The upper arm of a hand-held spot welder rocks on a cross pin to close the tips. This part carries the arm and takes the push that closes it. Datum: the pin's axis, at mid-width.

- Pin: 8 mm, with 45 mm between its head and a shim.
- Arm: 16 mm round, fore and aft, its axis 15 mm below the datum. A separate clamp holds it from below, its top face 15.5 mm down, with M6 threads at 18 mm ahead, ±13 across, and 13 mm behind, ±16 across.
- Push bolt: fore and aft, 25.5 mm above the datum, M10 with an M14 rear part that reaches up to 4.5 mm ahead of the datum. Its rear nut, M14, bears 3 mm behind the datum; an M10 nut locks it from the front.
- Load: 3.5 kN forward and 2.4 kN up, at the bolt's eye 27 mm behind the datum, against 900 N up at the tip, 171 mm ahead. Repeated at every weld.
- 4,000 a year.

The push bolt's load bends whatever stands up to meet it, by about 140 N m at the foot. A lug 41 mm wide and 14.5 mm thick sees 140,000 / 1,437 = 97 MPa there, against a yield of 185 for A356-T6. A sharp corner would raise that, so a cove, a quarter ellipse of 5 × 8.5 mm, runs right across the lug's rear foot, and a gusset backs it in front. The rear screws' counterbores begin at the cove's toe instead of cutting into it. As the load repeats at every weld, the lug still wants an endurance test.

The part is gravity die-cast, parted through the pivot so that the lug's faces come out flat. It is then milled, drilled and reamed, and painted. The lug's hole is 10.5 mm, opened to 14.5 mm for 9 mm from the rear to let the thick root in.

The lower face stops 0.5 mm above the arm's axis, which leaves 1 mm to the clamp, so the screws grip the arm.

CAD program (FreeCAD, mm):

```python
"""Tong holder."""

import math

import FreeCAD as App
import Part
from FreeCAD import Vector

CLEAR = {4: 4.5, 5: 5.5, 6: 6.6, 10: 10.5, 12: 12.5, 14: 14.5}
DRAFT = 1.5
STOCK = 1
WIDTH = 90
SIDE = WIDTH / 2
CHEEK_Y = 23
PIN_D = 8
SHIM_T = 0.5
PAD_Y = CHEEK_Y - SHIM_T
ROD_D = 16
TONG_DROP = 15
CLAMP_GAP = 0.5
HOLDER_X, HOLDER_Y, CLAMP_Y, DECK_Z, PAD_R = (-25.5, 21), 20.5, 21.5, (1.5, 7.5), 8
LUG_X, LUG_TOP, LUG_SHOULDER, LUG_CROWN_Y, GUSSET_L, GUSSET_Y, GUSSET_H = (-11.5, 3), 38.5, (18, 34.5), 7, 11, 5, 14
COVE_L, COVE_H, COVE_TOE = 5, 8.5, DECK_Z[1] - 0.3  # a quarter ellipse at the lug's root, where the push bolt's load bends it
FRONT_SCREW = (-18, 13, -5.5)
REAR_SCREW = (13, 16, 5.5)  # behind the cove
BOLT_Z = 25.5
ROOT_D = 14
ROOT_SINK = 9
SEAT_D = 10.5

X_AXIS, Y_AXIS, Z_AXIS = Vector(1, 0, 0), Vector(0, 1, 0), Vector(0, 0, 1)


def both_sides(*points):
    return [*points, *[(-u, v) for u, v in points[::-1]]]


def polygon(x, points):
    """A closed wire across X"""
    corners = [Vector(x, u, v) for u, v in points]
    return Part.makePolygon(corners + corners[:1])


def outline(corners, round_above, radius, x, inset):
    """A symmetric convex outline at x, drawn in by inset, its upper corners rounded"""
    points = [Vector(x, u, v) for u, v in both_sides(*corners)]
    stops = []
    for i, point in enumerate(points):
        back = (points[i - 1] - point).normalize()
        ahead = (points[(i + 1) % len(points)] - point).normalize()
        inward = (back + ahead).normalize()
        half = back.getAngle(ahead) / 2
        corner = point + inward * (inset / math.sin(half))
        if point.z > round_above:
            r = radius - inset
            run = r / math.tan(half)
            middle = corner + inward * (r / math.sin(half) - r)
            stops.append([corner + back * run, middle, corner + ahead * run])
        else:
            stops.append([corner])

    edges = []
    for stop, following in zip(stops, stops[1:] + stops[:1]):
        if len(stop) == 3:
            edges.append(Part.Arc(*stop).toShape())
        edges.append(Part.LineSegment(stop[-1], following[0]).toShape())
    return Part.Wire(edges)


def drafted(corners, round_above, radius, reach):
    """A symmetric outline, its upper corners rounded, drawn out along X with draft"""
    root = outline(corners, round_above, radius, 0, 0)
    tip = outline(corners, round_above, radius, reach, abs(reach) * math.tan(math.radians(DRAFT)))
    return Part.makeLoft([root, tip], True, True)


def lug_room():
    """Behind the lug, whose face runs into the deck in a cove from flank to flank"""
    centre = Vector(LUG_X[1] + COVE_L, -SIDE, COVE_TOE + COVE_H)
    left = centre - Vector(COVE_L, 0, 0)
    right = centre + Vector(COVE_L, 0, 0)
    up = Vector(0, 0, LUG_TOP)
    ellipse = Part.Ellipse(centre + Vector(0, 0, COVE_H), right, centre)
    cove = Part.ArcOfEllipse(ellipse, math.pi / 2, 3 * math.pi / 2).toShape()
    sides = [
        Part.LineSegment(left, left + up).toShape(),
        Part.LineSegment(left + up, right + up).toShape(),
        Part.LineSegment(right + up, right).toShape(),
    ]
    return Part.Face(Part.Wire([cove, *sides])).extrude(Vector(0, 2 * SIDE, 0))


def round_end(half, x, above):
    edges = [
        e for e in half.Edges
        if abs(e.CenterOfMass.x - x) < 0.01 and e.CenterOfMass.z > above + 1
    ]
    return half.makeFillet(1.2, edges)


def holder_casting():
    """Parted through the pivot, so that the lug's faces come out flat."""
    under = -TONG_DROP + CLAMP_GAP - 1.5 * STOCK
    lug = [(HOLDER_Y, under), (HOLDER_Y, DECK_Z[1]), LUG_SHOULDER, (LUG_CROWN_Y, LUG_TOP)]

    front_deck = drafted([(HOLDER_Y, under), (HOLDER_Y, DECK_Z[0])], 0, 2, HOLDER_X[0])
    front_lug = drafted(lug, BOLT_Z, 5, LUG_X[0])
    rear_deck = drafted([(CLAMP_Y, under), (CLAMP_Y, DECK_Z[1])], 0, 2, HOLDER_X[1])
    rear_lug = drafted(lug, BOLT_Z, 5, LUG_X[1] + COVE_L).cut(lug_room())

    gusset = Part.makeLoft(
        [
            polygon(LUG_X[0], both_sides((GUSSET_Y, 0), (GUSSET_Y / 2, GUSSET_H))),
            polygon(LUG_X[0] - GUSSET_L, both_sides((GUSSET_Y / 1.5, 0), (GUSSET_Y / 1.5, 0.5))),
        ],
        True,
        True,
    )
    pads = Part.makeCylinder(PAD_R, 2 * PAD_Y, Vector(0, -PAD_Y, 0), Y_AXIS)

    casting = round_end(front_deck, HOLDER_X[0], under)
    for piece in (
        round_end(front_lug, LUG_X[0], under),
        round_end(rear_deck, HOLDER_X[1], under),
        round_end(rear_lug, LUG_X[1], COVE_TOE + COVE_H),
        gusset,
        pads,
    ):
        casting = casting.fuse(piece).removeSplitter()
    return casting


holder = holder_casting()
holder = holder.cut(
    Part.makeBox(100, 2 * WIDTH, 50, Vector(-50, -WIDTH, -TONG_DROP + CLAMP_GAP - 50))
)
# seat for a 16 mm tong
holder = holder.cut(Part.makeCylinder(ROD_D / 2, 100, Vector(-50, 0, -TONG_DROP), X_AXIS))
holder = holder.cut(Part.makeCylinder(PIN_D / 2, 2 * SIDE, Vector(0, -SIDE, 0), Y_AXIS))
holder = holder.cut(
    Part.makeCylinder(CLEAR[10] / 2, LUG_X[1] - LUG_X[0], Vector(LUG_X[0], 0, BOLT_Z), X_AXIS)
)
holder = holder.cut(
    Part.makeCylinder(CLEAR[ROOT_D] / 2, ROOT_SINK, Vector(LUG_X[1], 0, BOLT_Z), -X_AXIS)
)

for x, y, z in (FRONT_SCREW, REAR_SCREW):
    for seat in (Vector(x, -y, z), Vector(x, y, z)):
        holder = holder.cut(Part.makeCylinder(CLEAR[6] / 2, 2 * TONG_DROP, seat, -Z_AXIS))
        holder = holder.cut(Part.makeCylinder(SEAT_D / 2, 10, seat, Z_AXIS))

result = holder.removeSplitter()
Part.show(result)
```
